A track sprocket is held on its shaft by one central screw. This part passes the screw's force to the sprocket's hub.

- Hub end face: 56 mm outside diameter, 30 mm bore. Two opposite keyways, 8 mm wide, reach 18.3 mm from the centre.
- The shaft's end lies 1 mm inside that face and must not be touched.
- Screw: M12 x 30 socket head, head diameter 18 mm. It needs at least 18 mm of thread in the shaft.
- Clamping force: about 35 kN, kept up under reversing loads.
- Splashed with mud and water.
- Quantity: 400 a year.

The part has to bridge a 30 mm hole under a small screw head, so it is bent like a plate and needs thickness. An ordinary M12 washer, 24 mm across, would drop into the bore.

I take 8 mm. If the hub bears close to its bore, 35 kN acts over about 9 mm between head and hub and gives roughly 280 MPa across the washer's diameter. At 6 mm it would be about 500 MPa. C45 suits this better than mild steel.

The 46 mm diameter reaches past the keyways onto unbroken hub and stays inside the hub's edge. The mean pressure over the whole contact face is about 44 MPa. The bore is 13 mm for the M12 screw.

With 8 mm of washer and the 1 mm gap, 21 mm of the screw is left in the shaft. The washer is drilled and parted off from bar, chamfered 0.5 mm and zinc plated.

CAD program (build123d, mm):

```python
"""End washer."""

from functools import cache
from build123d import *

LEAD_IN = 0.5
END_WASHER_D, END_WASHER_BORE, END_WASHER_T = 46, 13, 8


def ring(bore, outside, length, edge=0, z=0):
    with BuildPart() as part:
        with BuildSketch(Plane.XY.offset(z)):
            Circle(outside / 2)
            Circle(bore / 2, mode=Mode.SUBTRACT)
        extrude(amount=length)
        if edge:
            chamfer(part.edges().filter_by(GeomType.CIRCLE), edge)
    return part.part


@cache
def make_end_washer():
    return ring(END_WASHER_BORE, END_WASHER_D, END_WASHER_T, LEAD_IN)


result = make_end_washer()
```
